Please design the wear piece under the nose of a 2.9 kg aircraft that lands on its belly. It protects a 1.08 mm polycarbonate shell and passes the landing load from a foam pad into it.

Datum: x forward from the wing's leading edge, z up from the ground. Shell outside, as half width / belly height / lower corner radius:
- x = -20 to 88: 42 / 30 / 6
- x = 104: 41 / 31.5 / 7
- x = 120: 37 / 41 / 11
- x = 135: 30 / 51 / 17
- x = 149, where the shell ends: 22 / 60 / 21

The belly rises 3 degrees from its centre to each side. The pad is about 65 wide, runs from about x = -3 to 101, is taped on and gets replaced; its top is cut to suit you. Keep the 5 mm air holes open, one in each side at x = 138, z = 67. The turret bay opens behind x = -39.5.

The pad pushes up with 800 N. Expect grass, grit and damp. 200 a year.

Grit would scratch through a thin shell, and a replaceable pad needs a firm face to stick to. So the skid is a fitted shoe over belly and chin. Its double curvature has to match the shell, which sintered PA12 does without a mould.

It runs from x = -6 to 146, past both ends of the pad and up the chin, where the nose touches first if the aircraft pitches forward. Half its width is 37 mm at the rear, narrowing to 13 mm at the front, so the air holes in the sides stay open. The plan's corners are rounded.

The wall is 2.3 mm thick under the belly and follows the shell; toward the chin's side edges, where the shell curves both ways, it thins to about 2.1 mm. Under the pad the 800 N spreads over about 104 × 65 mm, or 0.12 MPa. The inner face stands 0.1 mm off the shell for glue. That is a thin line on formed sheet, so the bond needs a trial.

The model, in CadQuery:

```python
"""Chin skid."""

import math
import cadquery as cq

DRAFT = 3  # of deck and belly, from the seam
BELLY, DECK, HALF_WIDTH = 30, 112, 42
THRUST_Z = 82
NOSE_X, NOSE_R = 149, 22
BOX_FRONT, BOX_REAR = 88, -203  # the parallel part
POST_X = -577  # the shells end at the fin post
HULL = [  # x, half width, belly, deck, corner radius below and above
    (POST_X - 20, 12, 99.5, DECK, 4.5, 4.5),
    (POST_X, 13.5, 98.7, DECK, 4.5, 4.5),
    (-550, 15.5, 95, DECK, 4.5, 5),
    (-485, 21, 79, DECK, 5, 5.5),
    (-395, 29.5, 53, DECK, 6, 6.5),
    (-310, 37, 35, DECK, 6, 7.5),
    (-255, 40.5, 31, DECK, 6, 8),
    (BOX_REAR, HALF_WIDTH, BELLY, DECK, 6, 8),
    (BOX_FRONT, HALF_WIDTH, BELLY, DECK, 6, 8),
    (104, 41, 31.5, 111.7, 7, 10),
    (120, 37, 41, 110, 11, 15),
    (135, 30, 51, 107, 17, 19),
    (NOSE_X, NOSE_R, THRUST_Z - NOSE_R, THRUST_Z + NOSE_R, 21, 21),
    (NOSE_X + 12, 15, THRUST_Z - 14, THRUST_Z + 19, 14, 14),
]
SKID_T = 2.4
SKID = [(-6, 37), (104, 36.5), (126, 28), (146, 13)]  # x, half width


def tan(degrees):
    return math.tan(math.radians(degrees))


def across(x):
    """Plane across the aircraft at x; a sketch's axes are y and z."""
    return cq.Plane.named("YZ", (x, 0, 0))


def steps(first, last, count):
    return [first + (last - first) * k / count for k in range(count + 1)]


def outline(points, radii):
    """Wire through corners, each rounded by its radius."""
    corners = [cq.Vector(*p) for p in points]
    face = cq.Face.makeFromWires(cq.Wire.makePolygon(corners, close=True))
    for corner, radius in zip(corners, radii):
        if radius:
            face = face.fillet2D(radius, [min(face.Vertices(), key=lambda v: (v.Center() - corner).Length)])
    return face.outerWire()


def faired(rows, x):
    """The row at x, on curves that pass through all rows and never overshoot them."""
    rates = [[(v - u) / (b[0] - a[0]) for u, v in zip(a, b)] for a, b in zip(rows, rows[1:])]
    slopes = [rates[0], *([2 * p * q / (p + q) if p * q > 0 else 0 for p, q in zip(a, b)] for a, b in zip(rates, rates[1:])), rates[-1]]
    k = min(max(sum(r[0] <= x for r in rows) - 1, 0), len(rows) - 2)
    h = rows[k + 1][0] - rows[k][0]
    t = (x - rows[k][0]) / h
    return [(1 + 2 * t) * (1 - t) ** 2 * a + t * (1 - t) ** 2 * h * p + t * t * (3 - 2 * t) * b + t * t * (t - 1) * h * q
            for a, b, p, q in zip(rows[k], rows[k + 1], slopes[k], slopes[k + 1])][1:]


def hull_row(x, inset=0.0):
    """Half width, belly, deck and corner radii at x, that far inside the skin."""
    row, ahead, behind = faired(HULL, x), faired(HULL, x + 0.01), faired(HULL, x - 0.01)
    half, low, high = (row[i] + way * inset * math.hypot(1, (ahead[i] - behind[i]) / 0.02) for i, way in enumerate((-1, 1, -1)))
    most = 0.96 * min(half, (high - low) / 2 - half * tan(DRAFT) / 2)
    return half, low, high, min(row[3] - inset, most), min(row[4] - inset, most)


def hull_section(x, inset=0.0):
    """The fuselage's section in (y, z)."""
    half, low, high, r_low, r_high = hull_row(x, inset)
    side = [(half, low + half * tan(DRAFT)), (half, high - half * tan(DRAFT))]
    return outline([(0, low), *side, (0, high), *((-y, z) for y, z in side[::-1])], [0, r_low, r_high, 0, r_high, r_low])


def hull_body(stations, inset=0.0):
    """The whole fuselage between those stations, without its fin."""
    sections = [hull_section(x, inset).moved(across(x).location) for x in stations]
    return cq.Workplane(obj=cq.Solid.makeLoft(sections))


def fore_body(inset):
    return hull_body([-20, BOX_FRONT], inset).union(hull_body(steps(BOX_FRONT, NOSE_X, 10), inset))


skid = (
    cq.Workplane("XY")
    .add(outline([*((x, -y) for x, y in SKID), *SKID[::-1]], [6, 30, 30, 8, 8, 30, 30, 6]))
    .toPending()
    .extrude(THRUST_Z - 10)
    .intersect(fore_body(-SKID_T))
    .cut(fore_body(-0.1))
)

result = skid
```
